The lifting joint of a subsea vehicle hangs in a welded box, and this wall of the box holds the outer end of a 50 mm pitch pin. From the pin's axis, the box's two end plates have their inside faces at ±91 mm, the wall's inner face must clear a lug by 3 mm, and the roll axis crosses 100 mm higher. The lower ears of a yoke, level with that roll axis and 120 mm out from it, must come to rest on the wall's top edge at 30° of roll. A 160 kN snatch, led 30° to the side, puts up to 64 kN on this end of the pin, pressing it down, in salt spray and sea water; eight walls are needed a year.

The wall is a short beam between two end plates with a pin through its middle, and its top edge is also a stop. A plain rectangle, 182 mm long and 90 mm high, does both.

The top edge follows from the stop: at 30° an ear 120 mm out has dropped 120 × sin 30° = 60 mm, so the edge lies 40 mm above the pin's axis. The lower edge is 50 mm below it, which puts 25 mm of metal under the bore, where the pin presses.

At 20 mm thick, the section through the bore sees about 157 MPa from 64 kN at midspan. Duplex 1.4462 yields at 450 MPa, which leaves room for an uneven share between the pin's ends, and it resists sea water.

The plate is laser-cut and rough-bored. The 50 mm bore is finished after the box is welded, in one pass with the seat of the pin's inner end.

The model, in build123d:

```python
"""Gimbal side. About the pitch pin."""

from math import radians, sin
from build123d import *

DECK_Z = 2100  # height over the skids
PITCH_Z, ROLL_Z, SWING = DECK_Z + 165, DECK_Z + 265, 30
LIFT_T = 20
GIMBAL_IN = 91
GIMBAL_DROP = 50
EAR_Y = 120
GIMBAL_TOP = ROLL_Z - EAR_Y * sin(radians(SWING))  # the yoke's ears stop here
PIN_D = 50
EDGE_BREAK = 0.25  # brushed onto the cut edges that hands and hoses meet


def break_edges(plate, *bores):
    """Chamfers the cut edges on both faces of a plate, or both ends of a tube."""
    rims = plate.edges().filter_by(Plane.XY)
    chamfer(rims - rims.filter_by(GeomType.CIRCLE).filter_by(lambda rim: any(abs(2 * rim.radius - d) < 0.01 for d in bores)), EDGE_BREAK)


with BuildPart() as side:
    with BuildSketch():
        with Locations((0, -GIMBAL_DROP)):
            Rectangle(2 * GIMBAL_IN, GIMBAL_TOP - PITCH_Z + GIMBAL_DROP, align=(Align.CENTER, Align.MIN))
        Circle(PIN_D / 2, mode=Mode.SUBTRACT)
    extrude(amount=LIFT_T)
    break_edges(side, PIN_D)

result = side.part
```
